- A straight welding torch sits in a clamp on a robot. It must always go back at the same angle after it has been taken out, and must not turn when its bent neck is pushed.
- Torch, from inside out: a live brass body, 24 mm outside with an 8 mm bore, then an insulating sleeve, 30 mm outside.
- Clamp: aluminium, 24 mm thick along the torch, bored 30 mm. It must stay isolated from the body, at up to 80 V.
- Slots in all three can be cut to suit this part.
- Load: 100 N sideways at the wire tip, which lies 79 mm off the torch's axis, so 8 N m.
- The body gets warm in use.
- One per robot, 300 a year.

A metal key would join the live body to the clamp, so this one is milled from phenolic laminate, which insulates and stands the warmth.

It is 8 mm wide, 18 mm long and 7 mm high. Counted from the sleeve's outside, 5 mm are sunk: 3 through the sleeve's wall and 2 into the brass, which leaves 6 mm of metal to the bore. The other 2 mm stand out into the clamp. One key thus clocks all three parts.

At the brass the torque gives 8 / 0.0106 = 750 N. The body is round, so at the key's sides the slot is only 1.3 mm deep. On that depth and the 10 mm of straight flank the pressure is about 58 MPa, which laminate bears.

The ends are round, so the slots in body and sleeve can be cut with an ordinary end mill. It is glued into body and sleeve, and the glue fills what play is left there. Its 18 mm stay inside the clamp's 24.

The part in build123d (millimetres):

```python
"""Torch key. Clocks body and sleeve in the clamp; it insulates, and its glue fills the slot round it."""

from types import SimpleNamespace as Sizes
from build123d import *

TORCH_KEY = Sizes(w=8, h=7, long=18, sunk=5)  # through the sleeve into the body
HERE = Location()


def up(z):
    return Pos(0, 0, z)


def pad(sketch, z0, z1, at=HERE, mode=Mode.ADD, taper=0):
    """Extrudes a sketch from z0 to z1 above a seat."""
    for face in sketch.faces():
        face = face if face.normal_at().Z * (z1 - z0) > 0 else -face
        extrude(at * up(z0) * face, abs(z1 - z0), mode=mode, taper=taper)


def block(w, h, z0, z1, at=HERE, r=0, mode=Mode.ADD, taper=0):
    with BuildSketch() as sketch:
        if 2 * r >= min(w, h):
            SlotOverall(max(w, h), min(w, h), rotation=90 * (h > w))
        elif r:
            RectangleRounded(w, h, r)
        else:
            Rectangle(w, h)
    pad(sketch.sketch, z0, z1, at, mode, taper)


with BuildPart() as key:
    block(TORCH_KEY.w, TORCH_KEY.long, -TORCH_KEY.sunk, TORCH_KEY.h - TORCH_KEY.sunk, r=TORCH_KEY.w)

result = key.part
```
